- Closes the ring-shaped opening in the front of a robot joint and gives a rubber seal lip something to run on.
- Housing, painted cast aluminium: bore 198, 4 deep from the front face, ending on a ledge 1 mm wide.
- Through the middle stands the reducer's nose, 160 in diameter, flush with the front face.
- Screw heads lie 7 mm below the face.
- The lip presses on it axially by 0.3 mm, on a circle of about 175 or 196 depending on the joint, and turns at up to 120°/s. No grease.
- The next link turns 1 mm in front of the face.
- IP54; the ring comes out when the reducer is serviced.

Paint or cast metal would wear a dry rubber lip, so the running face is acetal, which slides without grease. The ring fills the housing's recess, 4 thick, and ends flush with the front, still 3 mm over the screw heads. Its inside is 161, half a millimetre clear of the reducer's nose, and the flat face covers both lip circles.

It has no screws. The outside is 198.09, so it is pressed in with 0.09, and a 0.5 chamfer starts it. Acetal shrinks more than aluminium, by about 0.017 mm a degree at this size, so a few degrees of cold take that grip away. Then the lip still pushes the ring onto its ledge, and the link 1 mm ahead keeps it from coming out. I accept that it may creep round in a cold hall.

A plain ring would give no hold for taking it out when the reducer is serviced: it sits flush, and the only way behind it is the half millimetre round the nose. So it has two M4 threads right through, opposite each other on a circle of 168. They stand 1.5 clear of the ring's inside and 1.5 clear of the smaller lip circle, so no lip runs over them and they open no way past the seal. Two screws turned into them serve to pull it out.

Turned from tube, parted off, drilled and tapped, it wastes little material and needs no mould for 240 a year.

CAD program (CadQuery, mm):

```python
"""Large wear ring."""

import cadquery as cq

RING_TIGHT = 0.09  # interference of a plastic ring
LEAD = 0.5  # lead-in chamfer
RING_DEPTH = 4  # wear ring
PULL_M, PULL_PCD = 4, 168  # two threads for pulling the ring out, inside both lip circles


class LARGE:
    """The drive of axes 1 and 2, with the sizes that its wear ring follows."""

    flange_d = 195  # the reducer's flange, behind the ring
    body_d = 160  # the reducer's nose, inside the ring


def make_wear_ring(j):
    """Closes the housing over the reducer's screws; the sealing band runs on it, and the next link keeps it captive."""
    outer, inner = j.flange_d + 3 + RING_TIGHT, j.body_d + 1
    return (
        cq.Workplane("XY")
        .circle(outer / 2)
        .extrude(-RING_DEPTH)
        .faces("<Z")
        .edges()
        .chamfer(LEAD)
        .faces(">Z")
        .workplane(origin=(0, 0, 0))
        .hole(inner)
        .polarArray(PULL_PCD / 2, 0, 360, 2)
        .hole(PULL_M)  # M4, right through
    )


result = make_wear_ring(LARGE)
```
